We need a hatch over the front end of an open bottle bin. The operator looks through it to see whether bottles are jamming below, and lifts it with one hand; it should stay where it is left.

Take the hinge pin's axis as datum. Three torque hinges, 2.5 N·m each, stand at 0 and ±335 along it. Their leaves lie under your part, with the mounting face 6.5 above the axis. Each has two M5 countersunk holes, 15 behind the axis and ±15 from the hinge's middle.

The free edge rests on two side walls, each 3 thick and 736 apart inside. Their tops start 34 below the pin and fall away rearward at 11.4°. Everything beyond 400 behind the pin must stay open for filling. Indoors, wiped with a damp cloth. 60 a year.

Seeing through it settles the material: clear acrylic, 5 mm, laser-cut, which leaves smooth edges to grip.

The width is 742, so the free edge rests across both walls without sticking out. It reaches from 1 to 340 behind the pin, short of the filling opening. That makes 742 × 339 × 5 mm, about 1.5 kg. With the weight acting 170 out, it needs 1.5 × 9.81 × 0.17 = 2.5 N·m when level. The three hinges hold 7.5, so it stays at any angle.

Six 5.5 holes match the leaves. They sit 14 from the front edge, which leaves acrylic round each screw, and the clearance lets the sheet grow with warmth without loading the holes. The corners have a 3 mm radius.

The free edge is held only at the walls and may sag up to about 7 mm in the middle. Nothing lies close beneath it, so I accept that rather than add a rib across the view.

CAD program (build123d, mm):

```python
"""Lid."""

import math
from build123d import *

CLEAR = {3: 3.4, 4: 4.5, 5: 5.5, 6: 6.6, 8: 9, 10: 11, 12: 13.5, 14: 15.5, 16: 17.5}  # clearance holes for metric screws
HOPPER_D = 2200
HOPPER_TOP = 1165
WALL, INSIDE = 3, 736  # side walls, and the room between them
MID = WALL + INSIDE / 2
RIDGE_Y = 1180
REAR_TOP = 960
UPSTAND = 31
LID_T, LID_L, LID_EDGE = 5, 340, 1  # a hatch over the bin's front end; behind it the bin is open for filling
HINGE_R = 6.5
HINGE_LEAF = 6
HINGE_PITCH = 30
HINGE_OVER = 3
HINGES_X = (-335, 0, 335)
HIGH = (Align.CENTER, Align.CENTER, Align.MAX)
REAR = Rot(-90, 0, 0)
DOWN = Rot(180, 0, 0)
ORIGIN = Location()


def seats(way, *points, at=ORIGIN):
    """Seats of screws and fittings: the origin lies under the head, z points out of the work."""
    return [at * Pos(*p) * way for p in points]


def within(place, sites):
    return [place.inverse() * site for site in sites]


def holes(sites, d, depth):
    with Locations(*sites):
        Cylinder(d / 2, depth, align=HIGH, mode=Mode.SUBTRACT)


RAKE = math.degrees(math.atan2(HOPPER_TOP - REAR_TOP, HOPPER_D - RIDGE_Y))
RIM = Pos(MID, RIDGE_Y, HOPPER_TOP) * Rot(-RAKE, 0, 0) * Pos(0, 500, 0)
LID_PIN = Pos(MID, RIDGE_Y - 1 + HINGE_R, HOPPER_TOP + UPSTAND + HINGE_OVER)
PIN_OVER_RIM = (RIM.inverse() * LID_PIN).position.Z
LID_ANGLE = RAKE + math.degrees(math.asin(PIN_OVER_RIM / math.hypot(LID_L, HINGE_R)) + math.atan2(HINGE_R, LID_L))  # its far edge lies on the walls
LID, LID_HANGER = LID_PIN * Rot(-LID_ANGLE, 0, 0), LID_PIN * REAR * Rot(0, 180, 0)
LEAF_GRIP = HINGE_LEAF + 0.3
LEAF_SCREWS, LID_SCREWS = (seats(DOWN, *[(x + s * HINGE_PITCH / 2, HINGE_PITCH / 2, HINGE_R - LEAF_GRIP) for x in HINGES_X for s in (-1, 1)], at=leaves) for leaves in (LID_HANGER, LID))

with BuildPart() as lid:
    with BuildSketch(Plane.XY.offset(HINGE_R)):
        with Locations((0, (LID_EDGE + LID_L) / 2)):
            RectangleRounded(INSIDE + 2 * WALL, LID_L - LID_EDGE, WALL)
    extrude(amount=LID_T)
    holes(within(LID, LID_SCREWS), CLEAR[5], LEAF_GRIP + LID_T)

result = lid.part
```
